A toothed belt, HTD 3M and 15 mm wide, runs round a driven pulley at one end of a robot's axis and round this return wheel at the other. The belt moves at up to 0.6 m/s with its teeth inward, and pulls the wheel with 110 N.

The wheel turns on two 686 ball bearings (6 x 13 x 5 mm) on a fixed shaft. Between the shaft's shoulder and its retaining clip are 17 mm: bearing, 7 mm sleeve, bearing. Take the shoulder as datum; behind it the shaft is 8 mm thick. The belt's middle runs 7.6 mm from it, toward the clip. The wheel's shoulder end dips into a slot 23.5 mm wide in the axis' wall and must not touch it; a fixed guide boss ends 2.3 mm behind the shoulder.

Rails run close by, so the belt must not wander off. The place is dry and covered. Two go into each robot, 1000 a year.

Every surface is round about one axis, so the wheel is turned from 6061 bar, then tumbled and anodised.

The belt's tooth tips run on a smooth drum of 18 mm, which leaves 2.5 mm of wall round the bearings. Flanges of 22 mm, each 1.2 mm thick, keep the belt on. They clear the slot by 0.75 mm a side. Between them are 16.4 mm, so the belt has 1.4 mm of side play.

The bore is 13.03 mm and open at the clip end, so bearing, sleeve and bearing go in from one side. A lip at the other end, bored 11 mm, stops the first bearing's outer ring. The extra 0.03 mm is for retaining compound, because a press fit would pinch such thin bearings.

The lip is 1.8 mm thick, so the wheel ends 0.5 mm from the guide boss. The belt's middle lies between the bearings, 5.1 mm from one and 6.9 mm from the other. They share the 110 N as 63 and 47 N.

The part in FreeCAD (millimetres):

```python
"""Idler.

z runs toward the clip from the wheel's end at the lip; the shaft's shoulder, the brief's datum, is at z = 1.8.
"""

import FreeCAD as App
import Part
from FreeCAD import Vector

PULLEY_FACE = 16.4
IDLER_D, IDLER_FLANGE_D, IDLER_FLANGE_T, IDLER_LIP = 18, 22, 1.2, 1.8
IDLER_BEARING = (6, 13, 5)  # 686
IDLER_L = PULLEY_FACE + 2 * IDLER_FLANGE_T
UP = Vector(0, 0, 1)


def disc(d, zs):
    return Part.makeCylinder(d / 2, abs(zs[1] - zs[0]), Vector(0, 0, min(zs)))


def lead_in(point, out, d, size=0.5):
    """The chamfer at the mouth of a bore."""
    return Part.makeCone(d / 2, d / 2 + size, size, point - out * size, out)


IDLER_LIP_D, IDLER_BORE = IDLER_BEARING[1] - 2, IDLER_BEARING[1] + 0.03  # for retaining compound: a press fit would pinch so thin a bearing

idler = disc(IDLER_D, (0, IDLER_L)).multiFuse([
    disc(IDLER_FLANGE_D, (0, IDLER_FLANGE_T)),
    disc(IDLER_FLANGE_D, (IDLER_L - IDLER_FLANGE_T, IDLER_L)),
]).removeSplitter()
idler = idler.cut(disc(IDLER_LIP_D, (0, IDLER_L)))
idler = idler.cut(disc(IDLER_BORE, (IDLER_LIP, IDLER_L)))
idler = idler.cut(lead_in(Vector(0, 0, IDLER_L), UP, IDLER_BORE, 0.3))

result = idler.removeSplitter()
Part.show(result)
```
